Needed: an insulating barrier between two phases, V and W, in the winding head of a servo motor.
- Heights are from the stator pack's end. V's end turns finish at 18.5 and W's begin at 19.
- V's end turns reach a radius of 48.5. The wall around the head is at least 98 across inside.
- W's coil sides rise through the barrier in six pairs, centred at 0° and every 60°. Each pair fills two neighbouring slots, 10° apart, from radius 32 to 43.8.
- Leads up to 2.4 mm thick pass to phase U at 45° and radius 42.4, and to V at 25° and radius 46.4; the coil ends for the star point lie 60° before them.
- A rotor of 58.8 mm slides through the middle.
- 600 V link, about 115 °C, varnished afterwards.
- Two per motor, 12,000 a year.

The gap between the phases is 0.5 mm, so the barrier is 0.5 mm polyester film, cut on a steel-rule die. It goes on after V is wound and before W.

At 97.6 across it covers V's end turns and still enters the 98 mm wall. The 61 mm bore clears the rotor by 1.1 mm a side.

Six notches from the bore take W's coil sides, one for each pair. A single notch for both slots leaves no thin tongue of film between them. From the rim come slots 3.2 wide for the leads: those for U reach in to radius 40.8, those for V only to 44.8, so no more film is lost than the leads need.

Only a few of the rim slots carry a lead, but all are repeated every 60°. The disc then fits in any of six positions, as long as the right face is up.

The model, in FreeCAD:

```python
"""Phase disc. Between the coil ends of V and the end turns of W.

At the end with the leads, z = 0 is the face that lies on V's end turns, 18.5 from the pack's end.
At the other end it is the face toward W, 19 from the pack's end.
"""

import math
import FreeCAD as App
import Part
from FreeCAD import Vector

STATOR_BORE = 60
SLOTS = 36
POLES = 6
TOOTH_W = 2.6
COPPER_R = 32
SLOT_R = 44
SLOT_PITCH = 360 / SLOTS
COIL_PLAY = 0.2
OUTER_TIER, INNER_TIER = (44.3, 48.5), (COPPER_R, 40.5)  # radii of the end turns
PHASES = {"U": (45, OUTER_TIER, 1.5, 9.5), "V": (25, OUTER_TIER, 10.5, 18.5), "W": (5, INNER_TIER, 19, 23.5)}  # first slot's angle, radii, heights over the pack
BARRIER_T = 0.5
BARRIER_D = 97.6
DISC_BORE = 61
LEAD_NOTCH = 3.2

Z = Vector(0, 0, 1)


def slot_half(r, inset=0):
    """Half the width of a slot between parallel-sided teeth."""
    half = math.radians(SLOT_PITCH / 2)
    return r * math.tan(half) - (TOOTH_W / 2 + inset) / math.cos(half)


def mirrored(half):
    return [(x, -y) for x, y in half] + half[::-1]


def coil_points():
    return mirrored([(COPPER_R, slot_half(COPPER_R, COIL_PLAY)), (SLOT_R - COIL_PLAY, slot_half(SLOT_R - COIL_PLAY, COIL_PLAY))])


def window_points():
    """Outline of one coil side, carried on inward so that it opens to the bore."""
    return mirrored([(STATOR_BORE / 2 - 1, slot_half(COPPER_R, COIL_PLAY)), *[(x, y) for x, y in coil_points() if y > 0][::-1]])


LANDING_R = (INNER_TIER[1] + OUTER_TIER[0]) / 2  # U's leads reach their coils between the tiers


def disc_notches():
    """Outline and first angle of each kind: from the bore for a pair of W's coil sides, from the rim for the leads of U and V."""
    turn = App.Rotation(Z, SLOT_PITCH / 2)
    pair = [turn.multVec(Vector(x, y, 0)) for x, y in window_points()[:1:-1]]
    leads = [(mirrored([(r, LEAD_NOTCH / 2), (BARRIER_D / 2 + 1, LEAD_NOTCH / 2)]), PHASES[phase][0]) for phase, r in (("U", LANDING_R - LEAD_NOTCH / 2), ("V", OUTER_TIER[0] + BARRIER_T))]
    return [(mirrored([(p.x, p.y) for p in pair]), PHASES["W"][0] - SLOT_PITCH / 2), *leads]


# turned so that the rim's seam falls in one of V's notches
disc = Part.makeCylinder(BARRIER_D / 2, BARRIER_T).rotated(Vector(), Z, PHASES["V"][0])
disc = disc.cut(Part.makeCylinder(DISC_BORE / 2, BARRIER_T))

notches = []
for points, first in disc_notches():
    outline = Part.makePolygon([Vector(x, y, 0) for x, y in points + points[:1]])
    notch = Part.Face(outline).extrude(Vector(0, 0, BARRIER_T))
    for i in range(POLES):
        notches.append(notch.rotated(Vector(), Z, first + i * 360 / POLES))

result = disc.cut(notches)
Part.show(result)
```
